This part lies behind a finger, between knuckle and middle joint, and passes a hand trainer's force to it. The datum is the finger's axis at the middle of its strap; depth runs toward the back of the hand.

- The finger is 18 mm thick and rests on a 1.5 mm foam pad.
- A strap 12 mm wide and 1 mm thick goes round the finger and must be exchangeable.
- Two 3 mm steel pins cross at depth 15.8, 16.5 mm behind and 7.5 mm ahead of the datum, between plates 5.8 mm apart. The plates' edges toward the finger lie at depth 13.
- Between the pins a moving part's round tail, 6.55 mm in radius, comes to rest with its centre at depth 21.2, either 4.2 or 8.2 mm behind the datum. One design must suit both.
- Stay within 19 mm width and 12 mm ahead of the datum.
- Load: 50 N, pressing on the pad or pulling on the strap.
- 400 a year.

A trough, a strap slot and an arched keel in one piece suit powder printing in PA12, with no tool for 400 a year.

The trough has a 10.5 mm radius, for finger and pad. The strap threads through a slot 13 x 1.8 mm under it, so it can be changed. In the middle the slot's roof would thin to nothing, so a 10 mm wide window removes it.

When the strap pulls, it lifts the two side bars left beside the window. The end walls carry that to the keel, so they swell to 4 mm at the rear and 3.5 mm in front.

The keel is 5.4 mm wide between the plates. Its underside is hollowed to a 7.1 mm radius round both tail positions, which leaves 0.55 mm of clearance.

The rear pin has a round 3.15 mm hole. The front one has a slot 3.75 mm long, because the printed distance between the holes varies.

Three fits have to allow for powder printing, which scatters by about 0.2 mm. With only 0.1 mm of play, a keel printed 0.2 mm too wide would hold the plates 0.1 mm too far apart, so it has 0.4 mm. A trough's back at depth 13 would have no gap over the plates' edges, so it lies at depth 12.8, which leaves a 1.2 mm floor under the strap's slot. The holes have only 0.15 mm on their pins, so after printing a 3.1 mm drill must clear the rear pin's hole and both ends of the front one.

CAD program (CadQuery, mm):

```python
"""Near saddle."""

from math import acos, atan2, cos, hypot, radians, sin, tau
import cadquery as cq

MIDDLE_RANGE = 65.5
ROLLER_W = 4
THRUST_T = 0.6
THRUST_HUB = 0.3
FOLLOWER_RIM = 6.55
PIP_R, PIP_ROLLERS = 30, (20.5, 44.5)
PIP_TAIL = PIP_ROLLERS[0] - MIDDLE_RANGE
CHEEK_GAP = ROLLER_W + 2 * (THRUST_T + THRUST_HUB)
KEEL_PLAY = 0.4  # between the plates, for the scatter of the printed width
NEAR_LOOP = {"Short": -13, "Medium": -17, "Long": -17}
FINGER_R = 9
PAD_T = 1.5
SADDLE_BACK, SADDLE_LIP, SADDLE_L, SADDLE_W, SADDLE_EDGE = 12.8, 6.8, 16, 17, 1.5  # depth of the trough's back, 0.2 clear of the plates' edges, and of its lips, length, width, corner radius
NEAR_ENDS, NEAR_END_W = (-10.5, 10), 12  # a near saddle's end walls swell toward the keel, to which they carry the tape's pull
SLOT_L, SLOT_H, SLOT_FLOOR, SLOT_WINDOW = 13, 1.8, 11.6, 10
LUGS, LUG_DEPTH, LUG_R, LUG_BORE = (-16.5, 7.5), 15.8, 2.7, 3.15  # a saddle's pins, from its loop
LUG_TRAVEL = 0.6  # the front hole of a finger's saddle is a slot, for the scatter of the printed pitch
KEEL_ROOM = 0.55  # over the follower's tail


def on_arc(radius, angle, centre=(0, 0)):
    return centre[0] + radius * sin(radians(angle)), centre[1] - radius * cos(radians(angle))


def polar(centre, radius, angle):
    return centre[0] + radius * cos(angle), centre[1] + radius * sin(angle)


def wrap(wheels):
    """A closed line that wraps the circles (x, y, r), turning left on r > 0 and right on r < 0: (centre, r, first, last normal) of each."""
    ways = []
    for (x0, y0, r0), (x1, y1, r1) in zip(wheels, wheels[1:] + wheels[:1]):
        share = (r0 - r1) / hypot(x1 - x0, y1 - y0)
        ways.append(atan2(y1 - y0, x1 - x0) - acos(max(-1, min(1, round(share, 10)))))
    ends = zip(ways[-1:] + ways[:-1], ways)
    return [((x, y), r, a, a + (b - a) % tau if r > 0 else a - (a - b) % tau) for (x, y, r), (a, b) in zip(wheels, ends)]


def profile(plane, wheels):
    """Lines and arcs of a wrapped line, drawn on the plane."""
    turns = wrap(wheels)
    centre, r, a, _ = turns[0]
    line = cq.Workplane(plane).moveTo(*polar(centre, r, a))
    for i, (centre, r, a, b) in enumerate(turns):
        if i:
            line = line.lineTo(*polar(centre, r, a))
        if r:
            line = line.threePointArc(polar(centre, r, (a + b) / 2), polar(centre, r, b))
    return line.close()


def seat_plane(depth):
    """The face at that depth, seen from the palm: its z runs toward the palm."""
    return cq.Plane(origin=(0, -depth, 0), xDir=(1, 0, 0), normal=(0, 1, 0))


def near_plan():
    (rear, front), r = NEAR_ENDS, SADDLE_EDGE
    side = [(rear + r, r - NEAR_END_W / 2), (r - SADDLE_L / 2, r - SADDLE_W / 2), (SADDLE_L / 2 - r, r - SADDLE_W / 2), (front - r, r - NEAR_END_W / 2)]
    return [*((x, y, r) for x, y in side), *((x, -y, r) for x, y in side[::-1])]


def saddle(keel, width, plan):
    """About its loop: a trough with a slot for the tape, on a keel."""
    floor = cq.Workplane("XY", origin=(0, -SLOT_FLOOR, 0))
    return (
        profile(seat_plane(SADDLE_BACK), plan)
        .extrude(SADDLE_BACK - SADDLE_LIP)
        .union(profile(cq.Plane.XY(), keel).extrude(width / 2, both=True))
        .cut(cq.Workplane("YZ").circle(FINGER_R + PAD_T).extrude(40, both=True))
        .cut(floor.box(SLOT_L, SLOT_H, 2 * SADDLE_W, centered=(True, False, True)))
        .cut(floor.box(SLOT_L, SADDLE_BACK, SLOT_WINDOW, centered=(True, False, True)))
    )


(x, y), (rear, front) = on_arc(PIP_R, PIP_TAIL), LUGS
ends = [(at, -LUG_DEPTH, LUG_R) for at in (rear, front + LUG_TRAVEL / 2)]
arch = [(x - NEAR_LOOP[size], y, -FOLLOWER_RIM - KEEL_ROOM) for size in ("Short", "Long")]
top = [(NEAR_ENDS[1] - 0.5, -SLOT_FLOOR, 0), (NEAR_ENDS[0] + 1, -SLOT_FLOOR + 0.8, 0)]

bores = (
    cq.Workplane("XY")
    .moveTo(rear, -LUG_DEPTH)
    .circle(LUG_BORE / 2)
    .moveTo(front, -LUG_DEPTH)
    .slot2D(LUG_TRAVEL + LUG_BORE, LUG_BORE)
    .extrude(CHEEK_GAP / 2, both=True)
)

result = saddle([ends[0], *arch, ends[1], *top], CHEEK_GAP - KEEL_PLAY, near_plan()).cut(bores)
```
